On the back of a tractor's power take-off case, a base must carry the two lugs of the hitch's top link, which pulls rearward with up to 17 kN when a full sprayer bounces. Taking the power take-off shaft's axis and the case's rear face as datum, the case has M12 threads 62 mm to each side at 106 and 176 mm up; the lugs are 10 mm thick, stand 31 mm to each side, are welded on, and hold their pin 296 mm up and 53 mm back. A sheet guard over the shaft, 220 mm wide with its top 84 mm up, is to be welded on underneath, and 100 sets are built a year.

The lugs and the guard are welded on, so the base can be a flat plate: S355, laser-cut, with its four holes drilled in a jig.

The pin stands 212 mm above the plate's lower edge, so 17 kN tries to tip the plate with 3.6 kN m. Taken about that edge, each upper bolt pulls about 18.5 kN, well inside what an M12 of class 8.8 is tightened to.

That pull bends the plate between bolt and lug, over 26 mm. On a strip 60 mm wide and 16 mm thick it gives about 190 N/mm², just over half of what S355 yields at. At 10 mm it would be 480, so the plate stays at 16.

It is 168 mm wide, which leaves 22 mm outside the bolts, and 132 mm high. The lower edge ends level with the guard's top, so one straight weld joins them.

The model, in OpenSCAD:

```openscad
// Top bracket. The origin lies on the ground under the rear axle, with Y rearward and Z up: the power take-off shaft's axis is at z = 544, the case's rear face at y = 297.

$fn = 96;

CLEAR_12 = 13.5;
PTO_BACK = 297;
TOP_BRACKET_BOLTS = [for (x = [-62, 62], z = [650, 720]) [x, z]];
TOP_PLATE_T = 16;
SHIELD_Z = 628;
eps = 0.01;

module oblong(u0, u1, v0, v1, r) {
    translate([u0, v0])
        offset(r)
            translate([r, r])
                square([u1 - u0 - 2 * r, v1 - v0 - 2 * r]);
}

// Extrudes an (x, z) sketch between two levels of y.
module pad(start, end) {
    translate([0, end, 0])
        rotate([90, 0, 0])
            linear_extrude(end - start)
                children();
}

module holes(d, centres, start, end) {
    pad(start - eps, end + eps)
        for (c = centres)
            translate(c)
                circle(d = d);
}

difference() {
    pad(PTO_BACK, PTO_BACK + TOP_PLATE_T)
        oblong(-84, 84, SHIELD_Z, 760, 10);
    holes(CLEAR_12, TOP_BRACKET_BOLTS, PTO_BACK, PTO_BACK + TOP_PLATE_T);
}
```
